In a double-sided lapping machine this pinion turns the lower plate. It is the top one of a stack on an upright 21.98 mm shaft at 69.5 rpm. The stack below ends at height 0, and a circlip closes it at 24.

The mating wheel has 49 teeth, module 2, 20°, from height 8 to 24, on a spindle 100 mm away. On the same spindle a larger wheel, 112 mm across, ends at height 0. When the spindle is lowered in, that wheel has to pass our pinion with the axes 110.5 mm apart.

Torque is 57 N m if the plate jams, with peaks of 85. The shaft's key is 6 mm wide, stands 2.5 mm out and has straight flanks from 0 to 17. The pinion is dropped over the shaft's 21 mm neck, and the shaft then rises into it. It runs in grease inside a guard. Make 120 a year.

The centre distance settles the teeth: 100 mm at module 2 needs 100 teeth in the pair, so 51 are left for the pinion. The plate then runs at 69.5 × 51/49 = 72.3 rpm. The tips are 106 mm across, so the 112 mm wheel passes with 110.5 − 53 − 56 = 1.5 mm to spare.

The teeth are 16 mm wide. A hub 8 mm long and 34 mm across lies under them and lifts them clear of that same wheel, which would otherwise rub on their underside. The hub also lets the key bear over 17 mm. At the peak, 85/0.011 = 7,700 N on 17 × 2.5 mm gives 182 MPa, before the key's edge bevels.

C45 is turned and hobbed, the teeth are induction hardened for wear, and the bore is ground. Its mouths have 0.8 mm lead-ins, enough to catch the seat from the loose neck. Six 16 mm holes in the web take out 0.15 kg.

CAD program (build123d, mm):

```python
"""Plate pinion, drawn upside down: z = 0 is the teeth's upper face, at height 24 on the shaft, and z = 24 is the hub's end, at height 0."""

from math import acos, cos, degrees, pi, radians, sin, tan
from build123d import *

UNDERCUT_W, UNDERCUT_DEPTH = 2.5, 0.3
UNDERCUT_R, UNDERCUT_ANGLE = 0.6, 15
UNDERCUT_RAMP = UNDERCUT_DEPTH / tan(radians(UNDERCUT_ANGLE))
LOW_SHOULDER = 0.8  # a lower shoulder has none
KEYS = {17: (5, 5, 3), **dict.fromkeys((18, 19, 20, 22), (6, 6, 3.5)), 25: (8, 7, 4), 32: (6, 4, 2.5), 50: (6, 4, 2.5)}
KEYWAY_R = 0.5
KEY_PLAY = 0.3
ROOT_R = 0.6
HUB_R = 1
PLATE_PINION = 51
MODULE, FACE_W, BACKLASH = 2, 16, 0.1
GEAR_PITCH = 24
PINION_BORE, PINION_LEAD, HUB_D = 22, 0.8, 34
WEB_CIRCLE, WEB_HOLE = (56, 6, 30), 16
CUT = Mode.SUBTRACT
UNDER = (Align.CENTER, Align.CENTER, Align.MAX)


def polar(radius, angle):
    return radius * cos(radians(angle)), radius * sin(radians(angle))


def spots(diameter, count, first, about=(0, 0)):
    """The places on a circle of holes."""
    return [(about[0] + x, about[1] + y) for x, y in (polar(diameter / 2, first + 360 * k / count) for k in range(count))]


def level(z, up=1):
    """A face at height z that looks up, or down."""
    return Pos(0, 0, z) if up > 0 else Pos(0, 0, z) * Rot(0, 180, 0)


def outline(*points, plane=Plane.XZ):
    with BuildSketch(plane) as sketch:
        with BuildLine():
            Polyline(*points, close=True)
        make_face()
    return sketch.sketch


def stepped(start, *steps, edge=0.5, zero=0, ground=()):
    """Half section of a turned body: each step is a diameter, the height at which it ends and, on a thread or seat, its lead-in.
    Outside corners are chamfered, and the ground diameters are undercut at their shoulders."""
    points, roots, radii = [(0, start)], [], [0, *(step[0] / 2 for step in steps), 0]
    for k, (d, end, *lead) in enumerate(steps):
        r = d / 2
        for z, inward, beside in ((start, 1, radii[k]), (end, -1, radii[k + 2])):
            if d in ground and beside - r > LOW_SHOULDER:
                corner = [(r - UNDERCUT_DEPTH, z), (r - UNDERCUT_DEPTH, z + inward * (UNDERCUT_W - UNDERCUT_RAMP)), (r, z + inward * UNDERCUT_W)]
                roots.append((r - UNDERCUT_DEPTH, z - zero, 0))
            else:
                size = max(min(*lead, r - beside), 0) if lead else edge * (r - beside > 4 * edge)
                corner = [(r - size, z), (r, z + inward * size)]
            points += corner[::inward]
        start = end
    with BuildSketch(Plane.XZ) as section:
        Polygon(*dict.fromkeys((round(r, 4), z - zero) for r, z in points + [(0, start)]), align=None)
        for root in roots:
            fillet(section.vertices().sort_by_distance(root)[0], UNDERCUT_R)
    return section.sketch


def bored(start, *steps, lead=0.3, zero=0):
    """Half section of a stepped through bore, with a lead-in at both mouths."""
    points = []
    for d, end in steps:
        points += [(d / 2, start), (d / 2, end)]
        start = end
    (r0, z0), (r1, z1) = points[0], points[-1]
    if lead:
        points = [(r0 + lead, z0), (r0, z0 + lead), *points[1:-1], (r1, z1 - lead), (r1 + lead, z1)]
    return outline(*[(r, z - zero) for r, z in [(0, z0), *points, (0, z1)]])


def rounded(width, height, radius, z=0, at=(0, 0)):
    with BuildSketch(Plane.XY.offset(z)) as sketch:
        with Locations(at):
            RectangleRounded(width, height, radius)
    return sketch.sketch


def toothed(module, teeth, z=0, internal=False):
    """Involute outline, 20 degrees, with a tooth on +x; internal: the opening of a ring gear, with a gap on +x."""
    pitch, pressure, step = module * teeth / 2, radians(20), 360 / teeth
    base = pitch * cos(pressure)
    outer, inner = (pitch + 1.25 * module, pitch - module) if internal else (pitch + module, pitch - 1.25 * module)
    thickness = pi * module / 2 + (BACKLASH if internal else -BACKLASH)

    def half(r):
        roll = acos(min(base / r, 1))
        return degrees(thickness / (2 * pitch) + tan(pressure) - pressure - tan(roll) + roll)

    falling = [polar(r, half(r)) for r in (outer, pitch, inner)]
    rising = [polar(r, step - half(r)) for r in (inner, pitch, outer)]
    with BuildSketch() as sector:
        with BuildLine():
            Polyline(rising[-1], (0, 0), polar(outer, -half(outer)))
            RadiusArc(polar(outer, -half(outer)), falling[0], -outer)
            ThreePointArc(*falling)
            RadiusArc(falling[-1], rising[0], -inner)
            ThreePointArc(*rising)
        make_face()
        if not internal:
            fillet(sector.vertices().sort_by_distance((0, 0, 0))[1:3], ROOT_R)
    return Face(Wire([Location((0, 0, z), (0, 0, k * step)) * arc for k in range(teeth) for arc in sector.edges().filter_by(GeomType.CIRCLE)]))


def drill(face, points, diameter, depth):
    with Locations(face), Locations(*points):
        Cylinder(diameter / 2, depth, align=UNDER, mode=CUT)


def rim(body, diameter, z):
    """The round edge of that size at that height."""
    return [edge for edge in body.edges().filter_by(GeomType.CIRCLE) if abs(2 * edge.radius - diameter) + (edge.arc_center - (0, 0, z)).length < 0.001]


def keyway_size(shaft):
    """How far a hub's keyway reaches from the axis, and its width."""
    width, height, depth = KEYS[shaft]
    return shaft / 2 - depth + height + KEY_PLAY, width


def keyway(shaft, start, end, count=1):
    reach, width = keyway_size(shaft)
    for middle in spots(reach, count, 0):
        extrude(rounded(reach, width, KEYWAY_R, start, middle), end - start, mode=CUT)


teeth = PLATE_PINION
bore = PINION_BORE
hub = GEAR_PITCH - FACE_W
web_holes = WEB_HOLE
keys = 1

with BuildPart() as gear:
    extrude(toothed(MODULE, teeth), FACE_W)
    if hub:
        revolve(stepped(0, (HUB_D, FACE_W + hub)))
        fillet(rim(gear, HUB_D, FACE_W), HUB_R)
    revolve(bored(0, (bore, FACE_W + hub), lead=PINION_LEAD if bore == PINION_BORE else 0.3), mode=CUT)
    if bore in KEYS:
        keyway(bore, 0, FACE_W + hub, keys)
    if web_holes:
        drill(level(FACE_W), spots(*WEB_CIRCLE), web_holes, FACE_W)

result = gear.part
```
